Each drive wheel of a cleaning robot has a small motor and a four-stage spur train. This part is the motor's half of the housing. Datum: centre of the motor's mounting face, x along the train, y vertical, z towards the wheel, in mm.

- Motor: 24.4 across, 6.4 pilot, two M2 threads at y ±8, stall torque 2 mN·m.
- Three 2 mm pins, 12 long, at x 11.75, 23.5 and 35.25, with inner ends at z 1, 4 and 7. Gears reach 9.1 from their axes.
- Output journal of acetal, 4.1 across, at x 47, z 6.6 to 9.5, with a 0.3 chamfer at its end. It turns at up to 83 rpm and presses with up to 19 N.
- The other half meets it at z 18.4, held by 2.6 x 8 tapping screws at x -8 and 60. One of its own feet is slotted the other way, so that the housing cannot slide off the chassis' screws.
- The chassis has upright 2.6 screws at x 17.5 and 53.8, z -6.5, which take up to 25 N.
- The same part must serve left and right, where it is turned over.
- Dust stays out. Yearly need: 400,000.

A deep tray encloses the train: 1.6 mm walls, 24.4 mm wide at the open rim, which leaves over 1 mm round the gears. ABS is stiff and shrinks evenly enough to keep the pin spacing, and injection moulding forms every seat in one shot.

The pins' holes are 1.98 mm for a light press. Each pin stands on its own boss, stepped to suit the gear above it. The journal turns in a plain bore in the ABS. The chamfers at its end and at the bore's mouth leave 2.25 mm of contact. There the pressure is 19 / (4.1 x 2.25) = 2.1 MPa at low speed, so no bearing is added.

Two feet reach out behind the motor's face. Each is a 2.8 mm tongue between two gussets, exactly in the middle plane, so the turned-over part meets the same screws. The feet are slotted, which lets them draw from the mould without a slide.

CAD program (CadQuery, mm):

```python
"""Gear case."""

from math import radians, tan
import cadquery as cq

SIDES = (-1, 1)  # the two ways along an axis
THIN = 1.6
RIB = 1.2
DRAFT, CORE_DRAFT = 1, 0.7
BOSS = 5.5
PILOT = 2.1
CLEAR = 2.9
PIN = 2
PIN_TIGHT = 1.98
MOTOR_PILOT = 6.4
MOTOR_HOLES = 16
MODULE = 0.5
PINION_N = 12
GEAR_N = 35
FIRST_GEAR = 3.2
GEAR_STEP = 3.4
END_PLAY = 0.2
STAGE = MODULE * (PINION_N + GEAR_N) / 2
PIN_BOSS = 4.2
JOURNAL = 4.1
SHAFT_PLAY = 0.2
CASE_R = 12.2
CASE_H = 18.4
CASE_NOSE = 4.5
AXLE = 4 * STAGE
CASE_SCREWS = (-8, AXLE + 13)
CASE_EARS = (17.5, AXLE + 6.8)
EAR_W, EAR_T, EAR_REACH, GUSSET_H = 9, 2.8, 6.5, 18


def lean(height, angle=DRAFT):
    return abs(height) * tan(radians(angle))


def block(x, y, root, tip, w, l, slot=False, angle=DRAFT):
    """A drafted pad, rib or pocket that is w by l at its tip, with round ends if it is a slot."""
    more = lean(tip - root, angle)
    way = 1 if tip > root else -1
    outline = cq.Workplane(cq.Plane((x, y, root), (1, 0, 0), (0, 0, way)))
    if slot:
        outline = outline.slot2D(w + 2 * more, l + 2 * more)
    else:
        outline = outline.rect(w + 2 * more, l + 2 * more)
    return outline.extrude(abs(tip - root), taper=angle)


def post(x, y, root, tip, d, angle=CORE_DRAFT):
    """A drafted boss or cored hole that is d across at its tip."""
    radii = [d / 2 + lean(tip - root, angle), d / 2]
    return cq.Solid.makeCone(*(radii if tip > root else radii[::-1]), abs(tip - root), cq.Vector(x, y, min(root, tip)))


def bore(x, y, z0, z1, d):
    return cq.Solid.makeCylinder(d / 2, abs(z1 - z0), cq.Vector(x, y, min(z0, z1)))


def taper(x, y, root, tip, d):
    """A drafted journal or bore that is d across at its middle."""
    return post(x, y, root, tip, d - lean(tip - root, CORE_DRAFT))


def pilot(x, y, mouth, end, d=PILOT):
    """A cored hole with its lead-in chamfer: a short seat is straight, a deep one drafted."""
    hole = taper(x, y, mouth, end, d) if abs(end - mouth) > 3.5 else bore(x, y, mouth, end, d)
    return [hole, post(x, y, mouth, mouth + (0.5 if end > mouth else -0.5), d - 0.3, 45)]


def gear_level(stage):
    return FIRST_GEAR + (stage - 1) * GEAR_STEP


def pin_level(stage):
    return 1 + (stage - 1) * 3


def motor_seat(z0, z1):
    """Pilot hole and two M2 clearance holes for the face of a 300-size motor."""
    return [bore(0, 0, z0, z1, MOTOR_PILOT + 0.1)] + [bore(0, side * MOTOR_HOLES / 2, z0, z1, 2.3) for side in SIDES]


def train_bosses(stages, axle, pin_hole):
    """Bosses and holes on the motor's side of a gear train."""
    tops = [(k * STAGE, gear_level(k) - END_PLAY) for k in range(1, stages)]
    journal_top = gear_level(stages - 1) - 0.5
    bosses = [post(x, 0, THIN, top, PIN_BOSS) for x, top in tops] + [post(axle, 0, THIN, journal_top, JOURNAL + 3)]
    holes = [*motor_seat(0, THIN), *pilot(axle, 0, journal_top, journal_top - 3.2, JOURNAL + SHAFT_PLAY + 0.05), post(axle, 0, 0, journal_top - 4.4, JOURNAL)]
    for k, (x, top) in enumerate(tops, 1):
        holes += pilot(x, 0, top, pin_level(k) - 0.1 * (pin_hole > PIN), pin_hole) + ([post(x, 0, 0, pin_level(k) - RIB, 2)] if k > 1 else [])
    return bosses, holes


def case_body(inset):
    r = CASE_R - inset - lean(CASE_H - inset)
    return block((AXLE + CASE_NOSE) / 2, 0, CASE_H, inset, AXLE + CASE_NOSE + 2 * r, 2 * r, slot=True)


def ear(x, root, way):
    """A slotted foot between two gussets, in the module's middle plane, so that one module serves left and right."""
    screw, tip = root + way * EAR_REACH, root + way * (EAR_REACH + 4)
    left, right = [block(x + side * (EAR_W - RIB) / 2, 0, root, tip, RIB, GUSSET_H + 1, angle=CORE_DRAFT) for side in SIDES]
    gusset = (
        cq.Workplane("YZ", origin=(x, 0, 0))
        .polyline([(-GUSSET_H / 2, root), (GUSSET_H / 2, root), (2, tip), (-2, tip)])
        .close()
        .extrude(EAR_W, both=True)
    )
    return (
        left.union(right)
        .intersect(gusset)
        .union(block(x, 0, root, tip, EAR_W - RIB, EAR_T - 2 * lean(5, CORE_DRAFT), angle=CORE_DRAFT))
        .cut(block(x, 0, tip, screw, CLEAR + 0.1, 4))
        .cut(cq.Workplane("XZ", origin=(x, 0, screw)).circle(CLEAR / 2).extrude(2, both=True))
    )


bosses, holes = train_bosses(4, AXLE, PIN_TIGHT)
for x, outward in zip(CASE_SCREWS, SIDES):
    bosses += [post(x, 0, THIN, CASE_H, BOSS), block(x + outward * 1.4, 0, THIN, CASE_H, 2.8, BOSS - 0.2, angle=CORE_DRAFT)]
    holes += pilot(x, 0, CASE_H, CASE_H - 7.5) + [post(x, 0, 0, CASE_H - 8.7, 2.8)]

case = case_body(0).cut(case_body(THIN))
for boss in bosses + [ear(x, 0, -1) for x in CASE_EARS]:
    case = case.union(boss)
for hole in holes:
    case = case.cut(hole)

result = case
```
